A magnetic readhead of 25 g rides with the carriage of a linear motor stage and must be set 0.5 mm from a scale on the base's side, on a shim, by a fitter with hand tools. The readhead is 17 mm wide, 34 mm long and 10 mm high, with two M3 clearance holes 22 mm apart along the travel; its middle lies 15.5 mm inside the carriage's end face and its top 11 mm below the carriage's underside, while that end face has two M3 threads, 4 and 12.5 mm above the underside, directly in line with the readhead's centreline. The scale's face and the base's side lie 9 mm from that centreline, a buffer stop can reach 1,400 m/s², and 400 holders a year are needed for indoor use.

The readhead hangs under the carriage, but the threads are in its end face, so the holder is an L. A 14 mm length sawn from 38.1 x 28.575 x 4.763 mm aluminium 6061-T6 angle gives that shape with only four holes to make in a jig.

The short leg stands against the end face. Its two holes are 5 mm for M3 screws, so the bracket can slide 1 mm either way across the travel while the shim sets the gap. Each screw needs a 7 mm washer, which still covers the hole at either end of that slide; the 5.5 mm head alone would not. The blow of a buffer stop on the readhead and the bracket's own 11 g, 0.036 × 1,400 = 50 N, acts along these screws and not in the direction of setting.

The long leg reaches 33 mm under the carriage, over the readhead's whole length, and has two M3 threads 22 mm apart. Its 4.763 mm thickness gives them nine turns and leaves 6.2 mm below the carriage for the screws' ends. At 14 mm wide the bracket stays 2 mm from the base's side, or 1 mm when slid fully inward.

The part in OpenSCAD (millimetres):

```openscad
// Readhead bracket. The origin lies on the readhead's centreline, at the height of its top, 11 below the carriage's underside,
// and on the short leg's outer face, 4.763 outside the carriage's end face; y points inward and z up.

$fn = 96;

SEAT_Z = 25;
BLOCK_H = 28;
DECK_Z = SEAT_Z + BLOCK_H;
CARRIAGE_L = 135;
END = CARRIAGE_L / 2;
SCALE_W = 10;
SCALE_Z = 37;
SCALE_LOW = SCALE_Z - SCALE_W / 2;
HEAD_Y = -52;
HEAD_HOLE_Y = 11;
ANGLE_H = 28.575;
ANGLE_L = 38.1;
ANGLE_W = 14;
ANGLE_T = 4.763;
ANGLE_ZS = [4, 12.5];  // on the carriage's end face
SETTING_HOLE = 5;  // lets the bracket slide to set the gap on a shim, 1 either way
HEAD_Z = SCALE_LOW - DECK_Z;
ANGLE_Y = -END - ANGLE_T;
ANGLE_Z = HEAD_Z + SCALE_W;
DOWN = [180, 0, 0];
FRONT = [90, 0, 0];
eps = 0.01;

module drill(places, way, d, depth) {
    for (p = places)
        translate(p)
            rotate(way)
                translate([0, 0, -depth - eps])
                    cylinder(d = d, h = depth + 2 * eps);
}

module bracket() {
    difference() {
        rotate([90, 0, 90])
            linear_extrude(ANGLE_W, center = true)
                union() {
                    square([ANGLE_T, ANGLE_H]);
                    square([ANGLE_L, ANGLE_T]);
                }
        drill([for (z = ANGLE_ZS) [0, 0, z - ANGLE_Z]], FRONT, SETTING_HOLE, ANGLE_T);
        drill([for (s = [-1, 1]) [0, HEAD_Y - ANGLE_Y + s * HEAD_HOLE_Y, 0]], DOWN, 3, ANGLE_T);
    }
}

bracket();
```
